A mower's cutting deck slides up and down on two rods beside a lifting screw. This bracket holds their upper ends. Datum: the screw's axis, z = 0 on the bracket's four mounting bosses.

- Bosses for 4.2 mm screws at (±13, −53) and (±13, −82).
- Rods, 8 mm, at (±23, −24), ending at z = 111.5. Their pitch varies by ±0.15 mm.
- The screw's 7 mm bush, with an 11 mm flange, at (0, 0); its flange seats at z = 105.
- A sensor board, 16 x 1.6 mm, upright at y = −26.8, ending at z = 109.
- The deck rises to z = 105 and stops there with 120 N. It needs y > −36 free below that.
- Roof at z = 116.5.
- An obstacle pushes the rod ends sideways with 125 N.
- Dry housing; 50,000 a year.

The deck fills the space in front, so the bracket can only stand behind it and reach over: a foot, a back and a top. The sideways push gives 125 × 108 = 13.5 N m at the foot. The screws stand 26 mm apart one way and 29 mm the other, so a push straight along x loads one pair with about 260 N each. A slantwise push is worse, and gives a single corner screw about 350 N. At worst the deck also presses up against its stop: its 120 N acts 43.5 mm ahead of the screws' middle and adds 30 + 90 = 120 N to each front screw, so one takes about 470 N.

I mould it in glass-filled nylon for stiffness. Three gussets climb the back, in line with the two rods and the screw, and each carries on as a rib over the top to its boss. The back leans forward as it rises, which lets the mould open straight up and down.

The fits matter more than the strength. One rod sits in a round hole of 8.05 mm. The other has a slot 0.3 mm longer, so it takes its pitch from the deck and can't jam it. I leave 0.8 mm over the ends of the rods and the board. Without that room, a long rod would hold the foot off its bosses.

CAD program (CadQuery, mm):

```python
"""Lift tower. Heights count from the ground under the mower: the brief's z = 0 is z = 128 here."""

import math
import cadquery as cq


def slope(angle):
    return math.tan(math.radians(angle))


WALL = 3  # of the bracket's top
PIN_DRAFT = 0.6  # on ribs, bosses and the board's slot, and the sides have the same
CORNER_R = 2
ROOT_R = 1
BIG_CLEAR = 4.5
BOARD_T = 1.6
PRESS = 0.07
TUB_WALL = 4
RODS = [(-23, -24), (23, -24)]
ROD_D = 8
ROD_Z = 114.5
ROD_L = 125
ROD_PLAY, ROD_END_ROOM = 0.15, 0.8  # the second rod stands in a slot, and takes its pitch from the deck; room over the rods and the sensor board
JOURNAL_D = 5
TOWER_Z, TOWER_TOP, TOWER_W, TOWER_HEEL = 128, 233, 33, -90
TOWER_SCREWS = [(x, y) for y in (-53, -82) for x in (-13, 13)]
STRIP = (16, 120)
STRIP_Y = -26
STRIP_Z = 117


def plan(corners, z, grow=0):
    """An outline at height z from corners (x, y, radius), counterclockwise, grown all round."""
    spots = [cq.Vector(x, y, z) for x, y, _ in corners]
    bends = []
    for k, corner in enumerate(corners):
        come = (spots[k] - spots[k - 1]).normalized()
        go = (spots[(k + 1) % len(spots)] - spots[k]).normalized()
        tip = spots[k] + cq.Vector(come.y + go.y, -come.x - go.x, 0) * (grow / (1 + come.dot(go)))
        r = corner[2] + grow
        half = math.acos(come.dot(go)) / 2
        bends.append((
            tip - come * (r * math.tan(half)),
            tip + (go - come).normalized() * (r * (1 / math.cos(half) - 1)),
            tip + go * (r * math.tan(half)),
        ))
    edges = []
    for (a, m, b), following in zip(bends, bends[1:] + bends[:1]):
        edges.append(cq.Edge.makeThreePointArc(a, m, b))
        edges.append(cq.Edge.makeLine(b, following[0]))
    return cq.Wire.assembleEdges(edges)


def pins(spots, z0, z1, d):
    """Round posts, d across at z1 and wider toward z0."""
    post = cq.Solid.makeCone(d / 2 + (z1 - z0) * slope(PIN_DRAFT), d / 2, z1 - z0)
    return cq.Workplane("XY", origin=(0, 0, z0)).pushPoints(spots).eachpoint(post)


def bores(spots, z0, z1, d):
    """Straight round cutters, d across."""
    return cq.Workplane("XY", origin=(0, 0, z0)).pushPoints(spots).circle(d / 2).extrude(z1 - z0)


def web(a, b, z0, z1, t):
    """A rib from a to b, t thick at z1 and thicker toward its root at z0."""
    a, b = cq.Vector(a[0], a[1], z0), cq.Vector(b[0], b[1], z0)
    length = (b - a).Length
    grow = 2 * (z1 - z0) * slope(PIN_DRAFT)
    return (
        cq.Workplane(cq.Plane((a + b) * 0.5, b - a, cq.Vector(0, 0, 1)))
        .rect(length + grow, t + grow)
        .workplane(offset=z1 - z0)
        .rect(length, t)
        .loft(ruled=True)
    )


def tower_underside():
    """All that lies under and ahead of the tower's foot, back and top."""
    line = [(TOWER_HEEL - 16, TOWER_Z), (-43, TOWER_Z), (-37.5, TOWER_TOP), (60, TOWER_TOP), (60, 0), (TOWER_HEEL - 16, 0)]
    return (
        cq.Workplane("YZ", origin=(-80, 0, 0))
        .polyline(line)
        .close()
        .extrude(160)
        .edges(cq.selectors.NearestToPointSelector((0, -37.5, TOWER_TOP)))
        .fillet(CORNER_R)
    )


top, half = TOWER_TOP + WALL, STRIP[0] / 2
rod_end, strip_end = ROD_Z + ROD_L + ROD_END_ROOM, STRIP_Z + STRIP[1] + ROD_END_ROOM
body = [(-TOWER_W, TOWER_HEEL, 4), (TOWER_W, TOWER_HEEL, 4), (TOWER_W, -8, 6), (10, 9, 8), (-10, 9, 8), (-TOWER_W, -8, 6)]
back = (
    cq.Workplane("YZ", origin=(-60, 0, 0))
    .polyline([(TOWER_HEEL - 9, TOWER_Z + TUB_WALL), (-46.4, TOWER_Z + TUB_WALL), (-40.8, top), (TOWER_HEEL - 9, top)])
    .close()
    .extrude(120)
    .edges(cq.selectors.NearestToPointSelector((0, -46.4, TOWER_Z + TUB_WALL)))
    .fillet(CORNER_R)
)

sides = cq.Solid.makeLoft([plan(body, TOWER_Z, (top - TOWER_Z) * slope(PIN_DRAFT)), plan(body, top)], True)
tower = cq.Workplane(obj=sides).cut(back)

for x, y in [*RODS, (0, 0)]:  # a gusset up the back, and a rib over the top to each boss
    gusset = (
        cq.Workplane("XY", origin=(x, 0, TOWER_Z + 1))
        .moveTo(0, (TOWER_HEEL + 1 - 44) / 2)
        .rect(4, -44 - (TOWER_HEEL + 1))
        .workplane(offset=top + 5 - (TOWER_Z + 1))
        .moveTo(0, -43)
        .rect(2, 7)
        .loft(ruled=True)
    )
    # the gusset's root on the foot and the back; its own long edges run on above the top
    tower = (
        tower.union(gusset)
        .edges(cq.selectors.BoxSelector((x - 3, TOWER_HEEL + 5, TOWER_Z + 1), (x + 3, -30, top - 1)))
        .filter(lambda edge: edge.BoundingBox().zmax < top + 1)
        .fillet(ROOT_R)
    )
    tower = tower.union(web((x, -40.5), (x, y - 4.5), top - 1, top + 5, 2.2))

tower = (
    tower.cut(tower_underside())
    .union(pins(RODS, TOWER_TOP, rod_end + 2.4, ROD_D + 5))
    .union(pins([(0, 0)], TOWER_TOP, top + 5, JOURNAL_D + 7))
    .union(web((-half - 2.2, STRIP_Y - BOARD_T / 2), (half + 2.2, STRIP_Y - BOARD_T / 2), top - 1, strip_end + 2.1, BOARD_T + 4))
    .cut(bores(RODS[:1], TOWER_TOP, rod_end, ROD_D + 0.05))
    .cut(bores([(0, 0)], TOWER_TOP, top + 5, JOURNAL_D + 2 - PRESS))
    .cut(bores(TOWER_SCREWS, TOWER_Z, TOWER_Z + TUB_WALL, BIG_CLEAR))
)

rod_slot = (
    cq.Workplane("XY", origin=(0, 0, TOWER_TOP))
    .pushPoints(RODS[1:])
    .slot2D(2 * ROD_PLAY + ROD_D + 0.05, ROD_D + 0.05)
    .extrude(rod_end - TOWER_TOP)
)
board_slot = web((-half - 0.1, STRIP_Y - BOARD_T / 2), (half + 0.1, STRIP_Y - BOARD_T / 2), TOWER_TOP, strip_end, BOARD_T + 0.15)

result = tower.cut(rod_slot).cut(board_slot)
```
